Keeper for a captive nut and a wire latch on a water block; 2,000 a year, plus as many mirrored.

Datum: stud axis on the frame's top; x outboard, y to the block's end.
- Nut: flange 10.6 x 3.2 mm, barrel 8.8 mm at its root. It turns freely, rises 4.9 mm and can't come off.
- Frame: 3 mm thick; slots 5.2 (x) x 2.4 mm at y = ±6.3; a 2.6 mm hole at (-5.2, 5.3), closed beneath.
- Latch: 1 mm wire, its axle along x at y = 7.35, z = 6, pushed in from the end. It swings from 53° to 8° off upright, leaning to -y, and must click at both ends.
- The latch's legs press inward at x = -6.4 and x = 6.1 with about 4 N. Its hook, outboard, pulls the axle down with 25 N.
- Room: x = -8.2 to 8.7, y = -8.9 to 10.

Nut, latch and clip in one small piece call for moulding. I use PA6, because the legs and the wire seat must flex.

A ring with walls of about 1.1 mm surrounds the nut's flange. Two lugs at z = 8.1 stop the flange after its 4.9 mm rise. Two slit legs, 4.8 x 1.25 mm, clip under the frame. Each bends 0.66 mm on the way in over 6.9 mm of length, a strain of 2.6 %. A peg in the frame's hole takes the sideways push off the legs.

The axle snaps through a 0.8 mm mouth into a 1.1 mm seat. A shelf near the outboard side bears the hook's pull, so the lips don't have to.

The side wall at x = -6.4 carries the click: a hump 0.6 mm high with 45° ramps, and a stop at each end. A cheek opposite takes the outer leg. Ring, bore and cheek have 1° of draft.

The model, in CadQuery:

```python
"""Retainer right. hand: 1 for this part, -1 for its mirror image."""

from math import cos, radians, sin, tan
import cadquery as cq

FRAME_T = 3
PEG_X = -5.2
PEG_Y = 5.3
FLANGE_H = 3.2
M4_PITCH = 0.7
NUT_TURNS = 7  # from the lugs down to the frame; further turns draw the sprung stud up
NUT_RISE = NUT_TURNS * M4_PITCH
DRAFT = 1
SLOPE = tan(radians(DRAFT))
RING_R, BORE_R, RING_H = 6.75, 5.65, 9.3
SIDE_X, SIDE_T, SIDE_Y = -6.4, 1.3, 5.9
CHEEK_X0, CHEEK_X, CHEEK_Y, PIVOT_Y, PIVOT_Z = -1.5, 6.2, 8.4, 7.35, 6
CAM_R0, CAM_R, HUMP, RAMP, RAMP_FOOT, STOP_W = 4.4, 7.4, 0.6, 45, 0.25, 1.4  # the detent, on the side wall
EYE_X0, SNAP_X0, EYE_X1, EYE_GAP, EYE_R, LIP_T = -5.8, -4.2, 2.4, 1.1, 0.3, 0.8
SNAP_Y, MOUTH_Y, MOUTH, LIP_Y = 7.7, 7.95, 0.8, 8.6
SHELF_X0, SHELF_X1, SHELF_Y, SHELF_Z = 3.4, 5.9, 8.2, 4.2
BACK_H = PIVOT_Z + EYE_GAP / 2 + LIP_T
LUG_R, LUG_W, LUG_ANGLE, LUG_Z = 4.65, 3, 125, FLANGE_H + NUT_RISE
POST_AT, POST_D, POST_H, CHEEK_HOLE_AT, PIN_HOLE = (5.1, -5.4), 3, 4.5, (4.75, 5.3), 1.2
FRONT_GAP, FRONT_SILL, SIDE_GAP, SIDE_SILL = 2.5, 6, 6, 1.5
LEG_Y, LEG_W, LEG_T, LEG_SLIT, LEG_PLAY = 6.15, 4.8, 1.25, 1, 0.4  # bent in, a leg clears the nut's flange
LEG_ROOT, LEG_KNEE, LEG_TOP = 3.5, 4, 5.6
BARB, BARB_H, BARB_LAND, BARB_LEAD = 0.7, 2, 0.3, 0.2
PEG_D, PEG_H, PEG_TAPER = 2.4, 2.5, 2
GRIP = FRAME_T + LEG_PLAY
WIRE_D = 1
LEAN = 53
LATCHED, OPEN = 0, 45  # at each, the inner leg drops between the cam's hump and a stop


def bore_core():
    """The nut's room in the retainer, up to the lugs."""
    return cq.Workplane("XY").circle(BORE_R).extrude(LUG_Z, taper=DRAFT)


def eye_room():
    """The room for the wire's axle: for its bend, a plain slot under the cam, and a seat whose mouth snaps shut behind it."""
    seat = [(RING_R, EYE_GAP), (SNAP_Y, EYE_GAP), (MOUTH_Y, MOUTH), (LIP_Y, EYE_GAP)]
    room = (
        cq.Workplane("YZ", origin=(SNAP_X0, 0, 0))
        .polyline([(y, PIVOT_Z - gap / 2) for y, gap in seat] + [(y, PIVOT_Z + gap / 2) for y, gap in reversed(seat)])
        .close()
        .extrude(SHELF_X1 - SNAP_X0)
        .edges("|X and <Y")
        .fillet(EYE_R)
    )
    for y, high, end in ((SIDE_Y, EYE_GAP + 2 * LIP_T, EYE_X0), (RING_R, EYE_GAP, SNAP_X0)):
        room = room.union(
            cq.Workplane("YZ", origin=(SIDE_X, (y + LIP_Y) / 2, PIVOT_Z)).rect(LIP_Y - y, high).extrude(end - SIDE_X)
        )
    return room


def leg_room():
    """The cuts that free the legs from the ring, and the room that they bend into; round ends leave no notch at the roots."""
    slit_x = (LEG_W + LEG_SLIT) / 2
    slits = (
        cq.Workplane("XZ")
        .pushPoints([(-slit_x, 0), (slit_x, 0)])
        .slot2D(2 * LEG_ROOT, LEG_SLIT, 90)
        .extrude(CHEEK_Y, both=True)
    )
    return slits.union(cq.Workplane("XY").rect(LEG_W + LEG_SLIT, 2 * LEG_Y).extrude(LEG_ROOT, taper=DRAFT))


def on_cam(turn, r, aside=0):
    """The y and z of a point r up the inner leg of a wire that is turned so far, and aside from it toward open."""
    lean = radians(LEAN - turn)
    return PIVOT_Y - r * sin(lean) + aside * cos(lean), PIVOT_Z + r * cos(lean) + aside * sin(lean)


def side_wall():
    """It carries the wire's detent: a hump with two ramps, and a stop at each end."""
    near, far = WIRE_D / 2, WIRE_D / 2 + STOP_W
    crest = [on_cam(OPEN, CAM_R, -RAMP_FOOT), on_cam(OPEN / 2, CAM_R), on_cam(LATCHED, CAM_R, RAMP_FOOT)]
    side = cq.Plane(origin=(SIDE_X, 0, 0), xDir=(0, 1, 0), normal=(1, 0, 0))
    wall = (
        cq.Workplane(side)
        .polyline([(0, 0), (RING_R, 0), (RING_R, BACK_H), (LIP_Y, BACK_H), on_cam(OPEN, CAM_R0, far), on_cam(OPEN, CAM_R, far),
                   *crest, on_cam(LATCHED, CAM_R, -far)])
        .close()
        .extrude(SIDE_T)
    )
    # Draft on the inner face
    inner, top = SIDE_X + SIDE_T, 2 * CAM_R
    wall = wall.cut(
        cq.Workplane("XZ")
        .polyline([(inner, 0), (inner, top), (inner - top * SLOPE, top)])
        .close()
        .extrude(2 * LIP_Y, both=True)
    )
    wall = wall.union(
        cq.Workplane(side)
        .polyline([*crest, on_cam(LATCHED, CAM_R0, RAMP_FOOT), on_cam(OPEN, CAM_R0, -RAMP_FOOT)])
        .close()
        .extrude(-HUMP, taper=90 - RAMP)
    )
    for turn, way in ((LATCHED, -1), (OPEN, 1)):
        corners = [(CAM_R0, near), (CAM_R0, far), (CAM_R, far), (CAM_R, near)]
        wall = wall.union(
            cq.Workplane(side)
            .polyline([on_cam(turn, r, way * aside) for r, aside in corners])
            .close()
            .extrude(-WIRE_D)
        )
    return wall


hand = 1

# Ring with its side wall, and the cheek that the wire's outer leg presses on
outline = (
    cq.Sketch()
    .circle(RING_R)
    .push([((CHEEK_X0 + CHEEK_X) / 2, CHEEK_Y / 2)])
    .rect(CHEEK_X - CHEEK_X0, CHEEK_Y)
    .reset()
    .clean()
)
retainer = (
    cq.Workplane("XY")
    .placeSketch(outline)
    .extrude(RING_H, taper=DRAFT)
    .union(cq.Workplane("XY", origin=(EYE_X0 / 2, CHEEK_Y / 2, 0)).rect(-EYE_X0, CHEEK_Y).extrude(BACK_H, taper=DRAFT))
    .cut(cq.Workplane("XZ", origin=(0, RING_R, 0)).rect(4 * RING_R, 4 * RING_R).extrude(-RING_R))
    .union(side_wall())
    .union(cq.Workplane("XY", origin=(*POST_AT, 0)).circle(POST_D / 2).extrude(POST_H, taper=DRAFT))
    .cut(cq.Workplane("XY", origin=(*POST_AT, POST_H)).circle(PIN_HOLE / 2).extrude(-POST_D))
    .cut(cq.Workplane("XY", origin=(*CHEEK_HOLE_AT, 0)).circle(PIN_HOLE / 2).extrude(RING_H, both=True))
)

# Two lips snap over the wire's axle; a shelf beside them bears the hook's pull, and the cheek runs on above that
lips = (
    cq.Workplane("YZ", origin=(EYE_X0, (RING_R + LIP_Y) / 2, PIVOT_Z))
    .rect(LIP_Y - RING_R, EYE_GAP + 2 * LIP_T)
    .extrude(EYE_X1 - EYE_X0)
)
shelf = (
    cq.Workplane("YZ", origin=(SHELF_X0, 0, 0))
    .polyline([(RING_R, LEG_ROOT), (SHELF_Y, SHELF_Z), (SHELF_Y, PIVOT_Z), (RING_R, PIVOT_Z)])
    .close()
    .extrude(SHELF_X1 - SHELF_X0)
)
low, high = CHEEK_X - BACK_H * SLOPE, CHEEK_X - RING_H * SLOPE
cheek = (
    cq.Workplane("XZ", origin=(0, CHEEK_Y, 0))
    .polyline([(low - SIDE_T, BACK_H), (low, BACK_H), (high, RING_H), (low - SIDE_T, RING_H)])
    .close()
    .extrude(CHEEK_Y - RING_R)
)
retainer = retainer.union(lips).union(shelf).cut(eye_room()).union(cheek)

# Bore, with two lugs that keep the nut captive, and two gaps in the ring
mouth = (
    cq.Sketch()
    .circle(BORE_R - LUG_Z * SLOPE)
    .rect(2 * RING_R, LUG_W, LUG_ANGLE, mode="s")
    .circle(LUG_R)
    .clean()
)
retainer = retainer.cut(bore_core()).cut(
    cq.Workplane("XY", origin=(0, 0, LUG_Z)).placeSketch(mouth).extrude(CAM_R)
)
for angle, gap, sill in ((-90, FRONT_GAP, FRONT_SILL), (0, SIDE_GAP, SIDE_SILL)):
    retainer = retainer.cut(
        cq.Workplane("XY", origin=(CHEEK_Y / 2, 0, sill))
        .rect(CHEEK_Y, gap)
        .extrude(RING_H, taper=-DRAFT)
        .rotate((0, 0, 0), (0, 0, 1), angle)
    )

# Peg that takes the wire's push off the legs
retainer = retainer.union(
    cq.Workplane("XY", origin=(PEG_X, PEG_Y, 0)).circle(PEG_D / 2).extrude(-PEG_H, taper=PEG_TAPER)
)

# Two legs, slit free of the ring, that clip under the frame
back, tip = LEG_Y + LEG_T, -GRIP - BARB_H
root = back + GRIP * SLOPE
leg = (
    cq.Workplane("YZ")
    .polyline([(BORE_R, LEG_ROOT), (LEG_Y - LEG_ROOT * SLOPE, LEG_ROOT), (LEG_Y - tip * SLOPE, tip), (back - BARB_LEAD, tip),
               (root + BARB, -GRIP - BARB_LAND), (root + BARB, -GRIP), (root, -GRIP), (back - LEG_KNEE * SLOPE, LEG_KNEE), (BORE_R, LEG_TOP)])
    .close()
    .extrude(LEG_W / 2, both=True)
)
half, half_tip = LEG_W / 2, LEG_W / 2 + tip * SLOPE
width = (
    cq.Workplane("XZ")
    .polyline([(-half, LEG_TOP), (-half, 0), (-half_tip, tip), (half_tip, tip), (half, 0), (half, LEG_TOP)])
    .close()
    .extrude(LIP_Y, both=True)
)
leg = leg.intersect(width)
retainer = retainer.cut(leg_room()).union(leg).union(leg.mirror("XZ"))

result = retainer if hand > 0 else retainer.mirror("YZ")
```
